When the tube over an underwater vehicle's electronics is drawn off, its rear cap must stay in place with the electronics on it. Two cleats, one on each side, hold the cap to the decks. The cap's aft face is upright and the decks' undersides are level; take the line where these planes meet as the datum, with distances along it from the vehicle's middle. The cap has an M4 thread 46 mm out and 13 mm below the line. The deck has a 5.5 mm hole for an M5 bolt 78 mm out and 13 mm aft of it. Cap and electronics weigh 2 kg, centred 100 mm ahead of the cap. The cleats stay in sea water, and 200 are needed yearly.

Two faces at a right angle call for a piece of angle. Stock 6061 angle, 20 × 20 × 4 mm, needs only a saw and a drill, and anodising protects it.

The two screws are 32 mm apart along the corner, so the cleat is 48 mm long and leaves 8 mm beyond each. The overhanging electronics twist it between them. Two kilograms at 100 mm make 2 N m, or 1 N m for each cleat. In a 4 mm angle that gives about 5 MPa of shear.

The left and right cleats would be mirror images. To avoid two versions, both legs are drilled alike, with a 5.5 mm hole at one end and a 4.5 mm hole at the other, all 13 mm from the corner. Turned over, the same piece fits the other side, and two of its four holes stay empty.

The model, in OpenSCAD:

```openscad
// Cap cleat. The origin lies on the datum line, 62 mm out from the vehicle's middle;
// z runs outward along that line, x and y along the legs.

$fn = 96;

CLEAT_LEG = 20;
CLEAT_WALL = 4;
CLEAT_HOLE = 13;
CAP_CLEAT_PITCH = 32;
CAP_CLEAT_LENGTH = 48;
CLEAR_M4 = 4.5;
CLEAR_M5 = 5.5;
eps = 0.01;

module drilled(d, depth) {
    translate([0, 0, -eps])
        cylinder(d = d, h = depth + 2 * eps);
}

module cleat_holes(z, d) {
    translate([CLEAT_HOLE, 0, z]) rotate([-90, 0, 0]) drilled(d, CLEAT_WALL);
    translate([0, CLEAT_HOLE, z]) rotate([0, 90, 0]) drilled(d, CLEAT_WALL);
}

// A length of angle, with a hole in each leg at each [z, diameter] of holes.
module angle_cleat(length, holes) {
    difference() {
        linear_extrude(height = length, center = true)
            union() {
                square([CLEAT_LEG, CLEAT_WALL]);
                square([CLEAT_WALL, CLEAT_LEG]);
            }
        for (hole = holes)
            cleat_holes(hole[0], hole[1]);
    }
}

// drilled in both legs, it fits either side
angle_cleat(CAP_CLEAT_LENGTH, [
    [CAP_CLEAT_PITCH / 2, CLEAR_M5],
    [-CAP_CLEAT_PITCH / 2, CLEAR_M4]
]);
```
